Users set our slide's end stops by turning an M6 × 0.5 steel sleeve in an aluminium wall. Once set, the sleeve must not creep, even with 0.6 Nm on it. Design the lock.

Datum is the sleeve's axis and the wall's outer face. One M2.5 screw, parallel to the sleeve and 6 mm from it, goes into the wall; its head is 3.5 mm across and 1.8 mm high. The wall can have a pocket 5 mm deep, reaching 4 mm round the sleeve's axis and 9 mm out toward the screw. Nothing should stand more than 1 mm out of the wall.

The lock must work wherever the sleeve's thread happens to sit, and mustn't mark the thread, because people readjust it. Each slide uses two: 6,000 a year. Dry shop air.

The lock is a nut with a tongue. Its eye is tapped M6 × 0.5 and runs on the sleeve; the screw pulls the tongue down, and the eye cocks and grips the thread on both sides. No point digs into the sleeve.

The thread's phase can lift the eye by up to one pitch, 0.5 mm. The tongue is therefore relieved 0.6 mm underneath, so it always has air to be drawn into. I estimate that it needs 0.35 mm, and that 0.25 Nm on the screw holds 0.75 Nm; both need a test.

The eye is 4.5 mm tall with only 0.65 mm of wall outside the thread, so it is 42CrMo4, hardened to a spring temper. Metal injection moulding forms the teardrop, the relief and the recess for the screw's head in one shot, which pays at 6,000 a year. The eye is tapped afterwards. The top, with rounded edges, stands 0 to 0.5 mm out, depending on the thread's phase.

The model, in FreeCAD:

```python
"""Clamp. A lock nut with a tongue: the screw draws the tongue down, and the eye cocks on the stop's thread. z = 0 is the wall's face."""

import math
import FreeCAD as App
import Part
from FreeCAD import Vector

CLEAR = {2: 2.4, 2.5: 2.8, 3: 3.4, 4: 4.3}
LEAD = 0.3
END_BREAK = 0.1
SLEEVE_D = 6
CLAMP_ARM, CLAMP_EYE_D, CLAMP_W, CLAMP_PROUD, CLAMP_EYE_SINK, CLAMP_ROOT_R, CLAMP_EDGE_R = 6, 7.5, 5, 0.2, 0.3, 0.6, 0.3
CLAMP_T = 5
CLAMP_PLAY = 0.1
CLAMP_RELIEF = 0.6
CLAMP_HEAD_H = 1.8
CLAMP_BORE = 3.7


def tongue(shrink=0):
    w = CLAMP_W / 2 - shrink
    return Part.Face(Part.Wire([
        Part.LineSegment(Vector(0, -w, 0), Vector(CLAMP_ARM, -w, 0)).toShape(),
        Part.Arc(Vector(CLAMP_ARM, -w, 0), Vector(CLAMP_ARM + w, 0, 0), Vector(CLAMP_ARM, w, 0)).toShape(),
        Part.LineSegment(Vector(CLAMP_ARM, w, 0), Vector(0, w, 0)).toShape(),
        Part.Arc(Vector(0, w, 0), Vector(-w, 0, 0), Vector(0, -w, 0)).toShape(),
    ]))


def teardrop(shrink=0):
    """The outline of a clamp's pocket: an eye round the stop, and a tongue along +x."""
    eye = CLAMP_EYE_D / 2 - shrink
    w = CLAMP_W / 2 - shrink
    root = CLAMP_ROOT_R + shrink

    # the root's arc touches the eye and the tongue's side
    cy = w + root
    cx = math.sqrt((eye + root) ** 2 - cy ** 2)
    angle = math.atan2(cy, cx)
    middle = (angle + math.pi + 1.5 * math.pi) / 2
    ex, ey = eye * math.cos(angle), eye * math.sin(angle)
    mx, my = cx + root * math.cos(middle), cy + root * math.sin(middle)

    circle = Part.Circle(Vector(0, 0, 0), Vector(0, 0, 1), eye)
    return Part.Face(Part.Wire([
        Part.Arc(circle, angle, 2 * math.pi - angle).toShape(),
        Part.Arc(Vector(ex, -ey, 0), Vector(mx, -my, 0), Vector(cx, -w, 0)).toShape(),
        Part.LineSegment(Vector(cx, -w, 0), Vector(CLAMP_ARM, -w, 0)).toShape(),
        Part.Arc(Vector(CLAMP_ARM, -w, 0), Vector(CLAMP_ARM + w, 0, 0), Vector(CLAMP_ARM, w, 0)).toShape(),
        Part.LineSegment(Vector(CLAMP_ARM, w, 0), Vector(cx, w, 0)).toShape(),
        Part.Arc(Vector(cx, w, 0), Vector(mx, my, 0), Vector(ex, ey, 0)).toShape(),
    ]))


eye_bore = SLEEVE_D

sole = CLAMP_PROUD - CLAMP_T
body = teardrop(CLAMP_PLAY).extrude(Vector(0, 0, -CLAMP_EYE_SINK - sole - CLAMP_RELIEF))
body.translate(Vector(0, 0, sole + CLAMP_RELIEF))

top = tongue(CLAMP_PLAY).extrude(Vector(0, 0, CLAMP_EYE_SINK + CLAMP_PROUD))
top.translate(Vector(0, 0, -CLAMP_EYE_SINK))
top = top.makeFillet(CLAMP_EDGE_R, [e for e in top.Edges if e.CenterOfMass.z > CLAMP_PROUD - 1e-3])

r = CLAMP_EYE_D / 2 - CLAMP_PLAY
lead_in = Part.makeCone(r - LEAD, r, LEAD, Vector(0, 0, sole))
collar = Part.makeCylinder(r, CLAMP_RELIEF - LEAD, Vector(0, 0, sole + LEAD))
clamp = body.multiFuse([top, collar, lead_in]).removeSplitter()

clamp = clamp.cut(Part.makeCylinder(eye_bore / 2, CLAMP_T, Vector(0, 0, sole)))

# the screw's hole, its head's bore and the lead-in
clamp = clamp.cut(Part.makeCylinder(CLEAR[2.5] / 2, CLAMP_T, Vector(CLAMP_ARM, 0, sole)))
clamp = clamp.cut(Part.makeCylinder(CLAMP_BORE / 2, CLAMP_HEAD_H, Vector(CLAMP_ARM, 0, CLAMP_PROUD - CLAMP_HEAD_H)))
clamp = clamp.cut(Part.makeCone(CLAMP_BORE / 2, CLAMP_BORE / 2 + END_BREAK, END_BREAK, Vector(CLAMP_ARM, 0, CLAMP_PROUD - END_BREAK)))

result = clamp
Part.show(result)
```
